The aerial mast of a small boat is taken off for every journey by road. A fixed post on the supporting beam receives it.

Heights are from the beam's top face.
- Below: the beam is 30 mm deep with 2 mm walls. Its top hole is 20.5 mm, its bottom hole 13 mm. A filler block between the walls has a 20 mm bore.
- Under the beam: a 3 mm washer and an M12 nut, 10.8 mm high.
- Above: the mast's socket starts at 30 mm. It has a 20 mm plain bore up to 68 mm, then an M16 thread up to 96 mm. A side screw at 36 mm locks it.
- Load: 100 N sideways, 985 mm up.
- The post must be held against turning while its nut is tightened, with the mast off.
- Salt spray, frequent screwing by hand. 30 a year.

The push makes 100 N x 985 mm = 98.5 N m at the beam. A thread should not take that bending, so a plain shank of 19.96 mm does, fitting the 20 mm bores of both block and socket. Its stress is 126 MPa, which stainless 316 bears, and this steel suits salt and repeated screwing.

The stud is turned from bar and passivated. A collar, 30 mm across and 4 mm high, sits on the beam, with a short cone easing the step to the shank. The shank stops 3 mm above the beam's underside, so the M12 nut draws the collar down and never bottoms on a shoulder.

Above the shank, 20 mm of M16 thread pulls the mast on. A 5 mm cross hole at 61 mm takes a tommy bar for tightening the nut; the socket covers it in use.

The part in CadQuery (millimetres):

```python
"""Mast stud."""

import cadquery as cq

CENTRE_HOLE = (3, 2.6)  # for the tailstock: mouth and depth
BEAM_H = 30
STUD_D, STUD_H, STUD_IN = 20, 30, 38  # its plain length above the beam, and on inside the ferrule
STUD_COLLAR = (30, 4)
TOMMY_D = 5


def turned(profile):
    """The half section of a round piece, from (diameter, z) pairs, ready to revolve about z."""
    return cq.Workplane("XZ").polyline([(d / 2, z) for d, z in profile]).close()


SHANK, SHANK_END, TOMMY_Z = STUD_D - 0.04, STUD_H + STUD_IN, STUD_H + STUD_IN - 7  # the plain shank takes the mast's bending, so that thread and relief take none
STUD_SHOULDER = 3 - BEAM_H  # stops short of the beam's floor
STUD_FOOT = [(9.6, -BEAM_H - 17), (12, -BEAM_H - 15.8), (12, -BEAM_H), (9.4, -BEAM_H), (9.4, STUD_SHOULDER), (SHANK - 1, STUD_SHOULDER), (SHANK, STUD_SHOULDER + 0.5), (SHANK, 0),
             (STUD_COLLAR[0], 0)]
STUD_NECK = [(SHANK, SHANK_END - 0.5), (SHANK, STUD_COLLAR[1] + 2), (SHANK + 4, STUD_COLLAR[1]), STUD_COLLAR]
STUD_TOP = [(13, SHANK_END + 24), (16, SHANK_END + 22.5), (16, SHANK_END + 4), (13, SHANK_END + 4), (13, SHANK_END), (SHANK - 1, SHANK_END)]
STUD_PROFILE = [(0, STUD_FOOT[0][1]), *STUD_FOOT, *STUD_NECK[::-1], *STUD_TOP[::-1], (CENTRE_HOLE[0], STUD_TOP[0][1]), (0, STUD_TOP[0][1] - CENTRE_HOLE[1])]

stud = turned(STUD_PROFILE).revolve(360, (0, 0), (0, 1))
tommy_hole = cq.Workplane("YZ").center(0, TOMMY_Z).circle(TOMMY_D / 2).extrude(STUD_D, both=True)  # for a tommy bar

result = stud.cut(tommy_hole)
```
